Please design the shaft that carries one track sprocket of a toy crawler; its outer end meets dust and damp. We need 100,000 a year.

Distances run outward from the floor of the planet carrier's bore.
- Carrier, acetal: D-shaped bore, 4.06 mm across, flat 1.23 mm from the axis, ending at 4.2.
- Two bronze bushes, bore 4.04 mm: from 5.9 to 11.9 and from 22.1 to 28.1.
- Sprocket, nylon: bore 4.06 mm, from 28.3 to 44.2. From 32.7 on it has a flat 1.53 mm from the axis. An M2 × 4 screw with a 0.3 mm washer holds it on the shaft's end.

The shaft must not pull out of the carrier. The gap between carrier and first bush is free for that, but a 0.8 mm thrust washer shares it. Worst torque is 0.38 N m. The track pulls sideways with 31 N at 39.1.

Stainless 303 suits the exposed end and turns cleanly, so I make the shaft from 4 mm bright bar, 43.9 mm long. The track's pull acts 11 mm beyond the outer bush and gives 31 × 11 / 6.28 = 54 MPa in bending.

A flat at each end carries the torque, 1.2 mm from the axis in the carrier and 1.5 mm in the sprocket. Both lie on the same side and are milled after turning.

A groove of 3.2 mm diameter, 4.2 mm from the inner end, takes a 0.6 mm snap clip just outside the carrier. The torque passes through this section. As a full round it sees 380 / 6.43 = 59 MPa in shear, and the flat adds somewhat to that.

The outer end is tapped M2, 4.5 mm deep in a hole drilled 6 mm deep. The shaft must stop just short of the sprocket's face, so that the screw clamps the hub and not the shaft. The sprocket's flat is 11.5 mm long; if the shaft's were too, a hub pushed up to the flat's shoulder would be level with the shaft's end. So the shaft's outer flat is 11.3 mm long, which leaves the hub 0.2 mm proud. The shoulder then lies at 0.1 + 43.9 - 11.3 = 32.7, just where the sprocket's flat begins; a shaft of 44 mm would hold the sprocket 0.1 mm too far out. Both ends have 0.3 mm chamfers.

The model, in build123d:

```python
"""Output shaft.

z = 0 is its inner end, 0.1 mm outward of the floor of the carrier's bore, and z points outward.
CARRIER_END, OUTPUT_X and OUTPUT_GROOVE are distances from the crawler's middle.
"""

import math
from build123d import *

DRAFT = 1.0
FINE = 0.6  # default draft of posts(), in degrees; this shaft has none
CARRIER_END = 22.1
OUTPUT_D, CARRIER_FLAT, SPROCKET_FLAT = 4, 1.2, 1.5  # the flats, from the axis
OUTPUT_X, OUTPUT_LENGTH, OUTPUT_FLATS, OUTPUT_GROOVE = 18, 43.9, (4.5, 11.3), CARRIER_END + 0.1  # the outer flat is 0.2 shorter than the sprocket's, so that the screw clamps the hub
BASE = (Align.CENTER, Align.CENTER, Align.MIN)


def tan(angle):
    return math.tan(math.radians(angle))


def polar(origin, radius, angle):
    return (origin[0] + radius * math.cos(math.radians(angle)), origin[1] + radius * math.sin(math.radians(angle)))


def bearing(a, b):
    return math.degrees(math.atan2(b[1] - a[1], b[0] - a[0]))


def level(z):
    """Sketch plane with x and y; heights go up."""
    return Plane.XY.offset(z)


def rect(u0, u1, v0, v1, radius=0):
    return [(u, v, radius) for u, v in ((u0, v0), (u1, v0), (u1, v1), (u0, v1))]


def inset(points, by):
    """An outline moved inward. A corner is (u, v) or (u, v, radius)."""
    ring = list(zip(points[-1:] + points[:-1], points, points[1:] + points[:1]))
    way = math.copysign(1, sum(p[0] * q[1] - q[0] * p[1] for _, p, q in ring))
    moved = []
    for before, p, after in ring:
        a, b = (polar((0, 0), way, bearing(*edge) + 90) for edge in ((before, p), (p, after)))
        reach = by / (1 + a[0] * b[0] + a[1] * b[1])
        radius = p[2] if len(p) > 2 else 0
        convex = math.copysign(1, way * (a[0] * b[1] - a[1] * b[0]))
        moved.append((p[0] + reach * (a[0] + b[0]), p[1] + reach * (a[1] + b[1]), radius and max(radius - convex * by, 0.2)))
    return moved


def sketch(plane, points):
    """The face inside an outline, with its corners rounded."""
    with BuildSketch(plane) as drawn:
        Polygon(*[p[:2] for p in points], align=None)
        for p in points:
            if len(p) > 2 and p[2]:
                fillet(drawn.vertices().sort_by_distance((p[0], p[1], 0))[0], p[2])
    return drawn.sketch.face()


def pad(plane, points, height, draft=DRAFT, mode=Mode.ADD):
    """An extrusion that narrows by its draft as it leaves the plane."""
    if not draft:
        return extrude(sketch(plane, points), abs(height), dir=plane.z_dir * math.copysign(1, height), mode=mode)
    return loft([sketch(plane, points), sketch(plane.offset(height), inset(points, abs(height) * tan(draft)))], ruled=True, mode=mode)


def pocket(plane, points, depth, draft=DRAFT):
    pad(plane, points, depth, draft, Mode.SUBTRACT)


def posts(plane, spots, d, height, draft=FINE, mode=Mode.ADD):
    """Round bosses, d across on the plane."""
    with Locations(*[Plane(plane.from_local_coords(spot), z_dir=plane.z_dir * math.copysign(1, height)) for spot in spots]):
        if draft:
            return Cone(d / 2, d / 2 - abs(height) * tan(draft), abs(height), align=BASE, mode=mode)
        return Cylinder(d / 2, abs(height), align=BASE, mode=mode)


def holes(plane, spots, d, depth, draft=0):
    posts(plane, spots, d, depth, draft, Mode.SUBTRACT)


def turned(points, mode=Mode.ADD):
    """A half section (radius, z) revolved about z."""
    revolve(sketch(Plane.XZ, points), Axis.Z, mode=mode)


OUTPUT_CHAMFER, OUTPUT_THREAD, OUTPUT_DRILLED = 0.3, 4.5, 6
CLIP_GROOVE, CLIP_T = 3.2, 0.6  # DIN 6799 3.2

r, groove = OUTPUT_D / 2, OUTPUT_GROOVE - OUTPUT_X
with BuildPart() as shaft:
    turned([(0, 0), (r - OUTPUT_CHAMFER, 0), (r, OUTPUT_CHAMFER), (r, OUTPUT_LENGTH - OUTPUT_CHAMFER), (r - OUTPUT_CHAMFER, OUTPUT_LENGTH), (0, OUTPUT_LENGTH)])
    turned(rect(CLIP_GROOVE / 2, r + 1, groove, groove + CLIP_T + 0.05), Mode.SUBTRACT)
    pocket(level(0), rect(CARRIER_FLAT, 3, -3, 3), OUTPUT_FLATS[0], 0)
    pocket(level(OUTPUT_LENGTH), rect(SPROCKET_FLAT, 3, -3, 3), -OUTPUT_FLATS[1], 0)
    holes(level(OUTPUT_LENGTH), [(0, 0)], 2, -OUTPUT_THREAD)  # M2
    holes(level(OUTPUT_LENGTH), [(0, 0)], 1.6, -OUTPUT_DRILLED)

result = shaft.part
```
